Where a dust strip leaves a moving slider cover, this piece presses it back onto its magnets. Heights count from the strip's upper face when flat, depths inward from the piece's outer face.

- Strip: steel, 24 mm wide, 0.1 thick. It begins to rise 4.8 mm in, and runs past at 0.4 m/s in both directions.
- Opening in the cover's end wall: 24.4 wide, 3.1 high. The wall's inner face is 1.4 in; a rib stands 7.2 in; the roof is 5.5 high.
- Two springs, 2.8 mm across, 6 mm free length, 0.9 N/mm, hang from the roof 7 mm either side of centre and 4.3 in.
- The piece must be able to rise 0.7 mm over dirt, without leaving the cover.
- Pressure on the strip: 2 to 5 N in all.
- Carton dust outside.
- 12,000 a year.

Pressure must stay light and the strip must not be scratched, so the sole is acetal, as wide as the strip. It is flat for 5 mm and then rises 0.4 mm over the next 2, to meet the strip where it starts to lift.

Springs sit in 3.2 mm pockets with their floor 1.4 mm up. That leaves them 4.1 mm long, so each gives (6 - 4.1) x 0.9 = 1.7 N, and the pair 3.4 N.

The nose in the cover's opening is 2.4 mm high, which allows the 0.7 mm of lift. Behind it the back widens to 27 mm, more than the opening, so the guide can't slip out. The back is 5.4 mm long between wall and rib, with 0.2 mm of play at each side: it slides up and down but doesn't tip.

Extra pockets in the back keep the moulding from sinking. The cavity forms the smooth sole, the core everything above.

CAD program (CadQuery, mm):

```python
"""Strip guide."""

import cadquery as cq

DRAFT = 1  # degrees, on cast and moulded walls
STRIP_W = 24
GUIDE_NOSE = 1.6
GUIDE_NOSE_H = 2.4
GUIDE_L, GUIDE_W, GUIDE_FOOT, GUIDE_H = 7, 27, 0.9, 4.6  # its back slides between the cover's wall and rib
SPRING_X, SPRING_Y, SPRING_FLOOR, SPRING_POCKET_D = 7, 4.3, 1.4, 3.2


def strip_guide_blank():
    """Its sole lies on z = 0 and its outer face on y = 0."""
    sole = [(0, 0), (GUIDE_L - 2, 0), (GUIDE_L, 0.4), (GUIDE_L, GUIDE_FOOT), (GUIDE_L - 1, GUIDE_FOOT), (GUIDE_L - 1, GUIDE_NOSE_H), (0, GUIDE_NOSE_H)]
    back = (
        cq.Workplane("XY", origin=(0, (GUIDE_L + GUIDE_NOSE) / 2, GUIDE_FOOT))
        .placeSketch(cq.Sketch().rect(GUIDE_W, GUIDE_L - GUIDE_NOSE).vertices().fillet(0.4))
        .extrude(GUIDE_H - GUIDE_FOOT, taper=DRAFT / 2)
    )
    return cq.Workplane("YZ").polyline(sole).close().extrude(STRIP_W / 2, both=True).union(back)


guide = (
    strip_guide_blank()
    .copyWorkplane(cq.Workplane("XY", origin=(0, SPRING_Y, GUIDE_H)))  # spring pockets and cores
    .rarray(2 * SPRING_X, 1, 2, 1)
    .circle(SPRING_POCKET_D / 2)
    .rarray(GUIDE_W - 5, 1, 2, 1)
    .circle(1.2)
    .pushPoints([(0, 0)])
    .slot2D(SPRING_X + 1, SPRING_POCKET_D)
    .cutBlind(SPRING_FLOOR - GUIDE_H, taper=DRAFT)
)

result = guide
```
